Upper housing of a wipe warmer's cover, 60,000 a year. x right, y rearward, z from the table.

- Joint at z 90, plan 235 x 165 mm: 84 mm straights, corners 100 then 50 mm radius.
- Closing plate: top z 93, 2.9 mm screws at (±66, ±71.75), (±110, ±21).
- Flush lid: top z 119, 82 mm wide, corners 14, back y 49. Split 5 mm pivots at y 55.5, z 114, tips 49 mm apart, on a 42 mm tab; O-rings of 1.2 mm cord on cheeks 40.6 mm apart. Opens 105°, removable. Its rib lands at z 114; a 14 mm wide, 1.3 mm catch holds the front.
- Outlet: 56 x 66 mm, corners 16, ending on a membrane at z 103.
- Board: top z 108, screws (61.5 and 84.5, ±42); touch springs at (73, −34), (73, −4).
- Lens 10.7 x 5.7 mm at (73, 26); light strip 4.7 x 33.7 mm at (36.5, 0).
- Jack: 8 mm neck, rearward, (46, 75), z 101.5.

A finger loads the open lid's edge with 20 N.

One ABS injection moulding, 2.2 mm thick, joins all these parts. Its sides lean 2° and its shoulders are 23 mm in radius.

The lid lies in a channel with its floor at z 114. The outlet well drops from there to z 103 with 3° of draft. Behind it a closed trough holds the hinge, so water can't reach the electronics. The trough's rear edge and a step in its floor stop the lid at 105°, and its walls squeeze the O-rings to about 0.95 mm.

The pivots' seats open upward through 4.6 mm necks. The 5 mm pivots snap in and pull out, and the 0.25 mm undercut strips from the mould without lifters. The catch enters a blind pocket backed by extra wall.

Eight bosses take the closing plate's screws, and four take the board's. A flat recess seats the jack; its hole needs the only slide. The gate is at the rear rim.

CAD program (CadQuery, mm):

```python
"""Cover shell."""

import math
import cadquery as cq

HALF_L, HALF_W = 117.5, 82.5
FLAT, R_SIDE, R_END = 42, 100, 50  # half of the straight front, and the two arcs of each corner
SEAM = 90
TOP = 119
DRAFT, PLAY = 1, 0.25
WALL, COVER_LEAN, R_SHOULDER = 2.2, 2, 23
LID_W = 82
LID_BACK = 49
LID_R = 14
CHANNEL_IN = 2.5
CHANNEL_Z = 114
TAB_W = 42
KNUCKLE = 5
HINGE_Y = 55.5
SWING = 105
BACK_GAP = 0.8
PIVOT_D = 5
PIVOT_L = 3.5
SEAT_D = 5.1
NECK_W = 4.6
NECK_L = 1
HUB, HEEL_FACE = 3.9, 0.5
TAB_PLAY = 0.35
CATCH_W = 14
CATCH_H = 5.3
CATCH = 1.3
CATCH_WALL = 1.2
WELL, WELL_Z, WELL_DRAFT = (56, 66, 16), 103, 3
KEY_X, KEY_Y, KEY_PITCH, LENS = 73, -4, 30, (11, 6)
LAMP_X = 36.5
LAMP = (34, 5)
JACK_X, JACK_Y, JACK_Z, SCOOP_W = 46, 75, 101.5, 16
JACK_HOLE = 8.2
PLATE_Z = 91
PLATE_T = 2
SIDE_SCREWS, END_SCREWS = (132, 143.5), (220, 42)  # x and y spans of the closing plate's screws
PILOT = 2.3
BOSS_D = 6
BOARD_T = 1.6
BOARD_Z = 106.4
BOARD_SCREWS = (23, 84)
ROOF, HINGE_Z = TOP - WALL, TOP - KNUCKLE
STOP = KNUCKLE * math.tan(math.radians(SWING / 2))  # the open lid leans on an edge so far behind its axis
CATCH_SEAT = (CATCH_W + 2, 2 * (CATCH + 0.5), 0.5)
BOARD_TOP = BOARD_Z + BOARD_T
LENS_Y = KEY_Y + KEY_PITCH
CATCH_AT = (0, CHANNEL_IN - HALF_W, 0)


def tan(degrees):
    return math.tan(math.radians(degrees))


def corners(length, width):
    return [(x * length / 2, y * width / 2) for x in (-1, 1) for y in (-1, 1)]


def grown(size, by):
    return size[0] + 2 * by, size[1] + 2 * by, size[2] + by


SCREWS = corners(*SIDE_SCREWS) + corners(*END_SCREWS)


def outline(inset, z):
    """The product's plan at height z, drawn in by inset."""
    run = HALF_L - R_END - FLAT
    rise = math.sqrt((R_SIDE - R_END) ** 2 - run**2)
    side, end = R_SIDE - inset, R_END - inset
    share = side / (R_SIDE - R_END)
    ax, ay = FLAT, HALF_W - inset
    bx, by = FLAT + run * share, HALF_W - R_SIDE + rise * share
    cx, cy = HALF_L - inset, HALF_W - R_SIDE + rise
    return (
        cq.Workplane(origin=(0, 0, z))
        .moveTo(-ax, ay)
        .lineTo(ax, ay)
        .radiusArc((bx, by), side)
        .radiusArc((cx, cy), end)
        .lineTo(cx, -cy)
        .radiusArc((bx, -by), end)
        .radiusArc((ax, -ay), side)
        .lineTo(-ax, -ay)
        .radiusArc((-bx, -by), side)
        .radiusArc((-cx, -cy), end)
        .lineTo(-cx, cy)
        .radiusArc((-bx, by), end)
        .radiusArc((-ax, ay), side)
        .close()
        .val()
    )


def dome(inset, top):
    """A solid on the plan that leans in from the seam to its top, where its edge is rounded."""
    wires = [outline(inset, SEAM), outline(inset + (top - SEAM) * tan(COVER_LEAN), top)]
    body = cq.Workplane(obj=cq.Solid.makeLoft(wires, True))
    return body.faces(">Z").edges().fillet(R_SHOULDER - inset)


def pad(size, z0, z1, draft=DRAFT):
    """A block of size (x, y, corner radius) at z0 that narrows toward z1."""
    sections = []
    for z, by in ((z0, 0), (z1, -abs(z1 - z0) * tan(draft))):
        length, width, radius = grown(size, by)
        section = cq.Sketch().rect(length, width).vertices().fillet(radius)
        sections.append(section.moved(cq.Location(cq.Vector(0, 0, z))))
    return cq.Workplane().placeSketch(*sections).loft(ruled=True)


def posts(points, d, z0, z1, draft=DRAFT):
    """Round posts, d across at z0, that narrow toward z1."""
    high = z1 - z0
    cone = cq.Solid.makeCone(d / 2, d / 2 - high * tan(draft), high, cq.Vector(0, 0, z0))
    return cq.Workplane().pushPoints(points).eachpoint(lambda loc: cone.moved(loc), True, True)


def lid_plan(by, back):
    """The lid's outline, grown at its sides, as a drafted prism through the cover."""
    size = (LID_W + 2 * by, 2 * HALF_L, LID_R + by)
    return pad(size, TOP, SEAM - 1, 0.6).translate((0, back - HALF_L, 0))


def cover_solid(depth):
    """All of the cover that lies deeper than this under its outside."""
    back, step = HINGE_Y + STOP, HINGE_Y + HEEL_FACE - KNUCKLE * tan(DRAFT)
    channel = lid_plan(PLAY + depth, LID_BACK + BACK_GAP + depth).cut(dome(CHANNEL_IN + depth, CHANNEL_Z - depth))
    body = dome(depth, TOP - depth).cut(channel)
    for front, deep in ((LID_BACK, HUB + 0.5), (step, STOP)):  # closed trough for the hinge, with a step that stops the lid's heel
        size = grown((TAB_W + 2 * TAB_PLAY, back - front, 0.35), depth)
        body = body.cut(pad(size, TOP, HINGE_Z - deep - depth).translate((0, (front + back) / 2, 0)))
    # flat seat for the jack
    size = grown((SCOOP_W, 20, 2), depth + (TOP - JACK_Z) * tan(DRAFT))
    return body.cut(pad(size, TOP, JACK_Z - 6 - depth).translate((JACK_X, JACK_Y + 10, 0)))


def pivot_seats(depth):
    """The blocks round the lid's pivots, this deep beyond their seats."""
    size = (TAB_W + 2 * (PIVOT_L + PLAY), SEAT_D + 0.3, 0.2)
    return pad(grown(size, depth), ROOF + 0.3, HINGE_Z - PIVOT_D / 2 - depth).translate((0, HINGE_Y, 0))


def catch_seat():
    # A blind pocket for the lid's catch, open below
    return pad(CATCH_SEAT, SEAM, SEAM + CATCH_H, 3).translate(CATCH_AT)


def well_edges(z):
    """Selects the edges round the well at height z."""
    x, y = WELL[0] / 2 + WALL + 1, WELL[1] / 2 + WALL + 1
    return cq.selectors.BoxSelector((-x, -y, z - 0.01), (x, y, z + 0.01))


# for the closing plate, under the shoulder
bosses = posts(SCREWS, BOSS_D, PLATE_Z + PLATE_T, TOP, -0.6).intersect(dome(WALL / 2, TOP - WALL / 2))
pilots = posts(SCREWS, PILOT + 0.1, PLATE_Z + PLATE_T, TOP, 0.5).intersect(dome(WALL + 0.1, ROOF - 0.1))
backing = pad(grown(CATCH_SEAT, CATCH_WALL), SEAM, SEAM + 10, -DRAFT).translate(CATCH_AT)  # keeps the catch's pocket closed toward the inside

part = cover_solid(0).cut(cover_solid(WALL).cut(pivot_seats(WALL - 0.4)).cut(backing))
part = part.union(pad(grown(WELL, WALL), CHANNEL_Z, WELL_Z, WELL_DRAFT))
part = part.edges(well_edges(CHANNEL_Z - WALL)).fillet(1)
part = part.cut(pad(WELL, CHANNEL_Z, WELL_Z, WELL_DRAFT))
part = part.edges(well_edges(CHANNEL_Z)).fillet(1)

for width, length in ((SEAT_D, PIVOT_L - NECK_L), (NECK_W, PIVOT_L + PLAY)):  # seats, open above, with necks that the pivots' tips snap through
    r, w, mouth = SEAT_D / 2, width / 2, SEAT_D / 2 + 0.1
    h = math.sqrt(r**2 - w**2)
    seat = (
        cq.Workplane("YZ", origin=(0, HINGE_Y, HINGE_Z))
        .moveTo(w, h)
        .lineTo(w, 1.4)
        .lineTo(mouth, KNUCKLE)
        .lineTo(-mouth, KNUCKLE)
        .lineTo(-w, 1.4)
        .lineTo(-w, h)
        .threePointArc((0, -r), (w, h))
        .close()
        .extrude(TAB_W / 2 + length, both=True)
    )
    part = part.cut(seat)
part = part.cut(catch_seat())

for x, y, z, size, turn in ((KEY_X, LENS_Y, TOP, LENS, 0), (LAMP_X, 0, CHANNEL_Z, LAMP, 90)):  # openings for lens and diffuser
    part = part.cut(cq.Workplane(origin=(x, y, z)).slot2D(*size, turn).extrude(-WALL))
part = part.cut(
    cq.Workplane("XZ", origin=(JACK_X, JACK_Y, JACK_Z)).circle(JACK_HOLE / 2).extrude(1.5 * WALL, both=True)
)
part = part.union(bosses).cut(pilots)

places = [(KEY_X + x, y) for x, y in corners(*BOARD_SCREWS)]


def at_root(edge):
    """Whether an edge runs round a board post where it meets the roof."""
    c = edge.Center()
    return c.z > ROOF - 0.5 and any(math.hypot(c.x - x, c.y - y) < BOSS_D / 2 + 0.2 for x, y in places)


part = part.union(posts(places, BOSS_D, BOARD_TOP, ROOF + 0.8, -0.6))
part = part.edges().filter(at_root).fillet(0.6)
part = part.cut(posts(places, PILOT + 0.1, BOARD_TOP, ROOF, 0.5))

result = part
```
